Inside a robot joint, a hollow shaft carries the motor's rotor and drives the gear's cam at 2,020 rpm with up to 4.7 N m. Positions run from its front end: ball bearing, bore 30, at 0 to 7 mm; cam, bore 33, ending at 21; ball bearing, bore 35, at 45 to 52; aluminium rotor hub, bore 33, at 52 to 90.5, which must grip up to 80 °C and clamp that bearing. A disc spring then presses a brake's rings, bore 30, with 1,250 N against a 1.5 mm circlip whose near face is at 97.5. A bonded encoder ring, bore 29, sits at 100 to 103. A slowly turning tube of Ø18 passes through the middle. 2,000 shafts a year.

Six seats must run true on one axis, with a thin wall, so the shaft is 42CrMo4, turned and then ground.

A Ø38 collar from 21 to 45 mm is the highest step. Diameters fall from it toward both ends, so every part slides on from its own side. The 35 mm seat ends 0.2 mm short of the hub, which lets the hub clamp the bearing.

The hub's seat is 0.07 mm over size. Aluminium outgrows steel by about 0.02 mm at 80 °C, so most of the grip stays. The cam gets 0.04 mm and the bearings 0.01.

The bore is 24 mm, 3 mm clear of the tube all round. The weakest section is the circlip's groove, Ø28.6, with 2.3 mm of wall: 1,250 N over 190 mm² is 7 MPa. The motor's torque runs from hub to cam, where the wall is at least 4.5 mm, and gives about 1 MPa in shear.

The part in OpenSCAD (millimetres):

```openscad
// Large motor shaft.

$fn = 96;
eps = 0.01;

PRESS = 0.04;  // on the diameter
HUB_PRESS = 0.07;  // aluminium shrunk on steel; 0.045 is left at 80 C
BEARING_GRIP = 0.01;
SHAFT_CHAMFER = 0.3;
BOND = 0.06;

ADAPTER_LIP = 2;
SHIM = 1.5;  // brake and encoder stack
CLIP_ROOM = 2.5;
TRACK_RING = 3;
STAR = 2;

front = 79;  // origin to the housing's front
seal = 6;

// Strain wave gear
gear_length = 42;
spline_width = 14;
thread = 5;

// Frameless motor
stack = 25;
overhang = 6.5;

// Hollow motor shaft, its bearings and the brake's circlip
bore = 24;
front_bore = 30;
front_width = 7;
middle_bore = 35;
middle_width = 7;
groove = 28.6;
clip = 1.5;

// Disc spring of the brake's slip clutch
disc_free = 2.8;
disc_pressed = 0.85;

// The stack along the axis
z_spline = -front + seal + 1;
z_adapter = z_spline + gear_length;
z_shoulder = z_adapter + thread;
z_hub = z_shoulder - ADAPTER_LIP;
z_middle = z_hub - middle_width;
z_stator = z_shoulder + 1 + overhang;
z_stop = z_stator + stack;
z_star = z_stop + overhang + 1;
z_disc = z_star - SHIM - disc_free + disc_pressed;
z_clip = z_star + STAR + SHIM;
z_track = z_clip + CLIP_ROOM;
z_shaft = z_spline - front_width;

cam_seat = front_bore + 3;
hub_seat = middle_bore - 2;

// Diameter and upper end of each step
steps = [
    [front_bore + BEARING_GRIP, z_spline],
    [cam_seat + PRESS, z_spline + spline_width],
    [middle_bore + 3, z_middle],
    [middle_bore + BEARING_GRIP, z_hub - 0.2],
    [hub_seat + HUB_PRESS, z_disc],
    [front_bore, z_track],
    [front_bore - 1 - BOND, z_track + TRACK_RING]
];

function xy(p) = [p[0], p[1]];

// A point at the given distance from p towards q
function towards(p, q, distance) = p + (q - p) * distance / norm(q - p);

// A half section (radius, z); a third number at a corner is its chamfer.
function broken(points) = let (n = len(points)) [
    for (i = [0 : n - 1])
        let (p = points[i])
        each len(p) == 2 ? [p] : [
            for (q = [points[(i + n - 1) % n], points[(i + 1) % n]])
                towards(xy(p), xy(q), p[2])
        ]
];

module motor_shaft_section() {
    last = len(steps) - 1;
    outside = [
        for (k = [0 : last])
            let (
                r = steps[k][0] / 2,
                low = k == 0 ? 0 : steps[k - 1][1] - z_shaft,
                high = steps[k][1] - z_shaft
            )
            each [
                k < 2 ? [r, low, SHAFT_CHAMFER] : [r, low],
                k > 2 ? [r, high, SHAFT_CHAMFER] : [r, high]
            ]
    ];
    polygon(broken(concat(
        [[bore / 2, 0]],
        outside,
        [[bore / 2, steps[last][1] - z_shaft]]
    )));
}

module circlip_groove() {
    translate([groove / 2, z_clip - z_shaft - 0.1])
        square([(front_bore - groove) / 2 + eps, clip + 0.1]);  // DIN 471
}

rotate_extrude()
    difference() {
        motor_shaft_section();
        circlip_groove();
    }
```
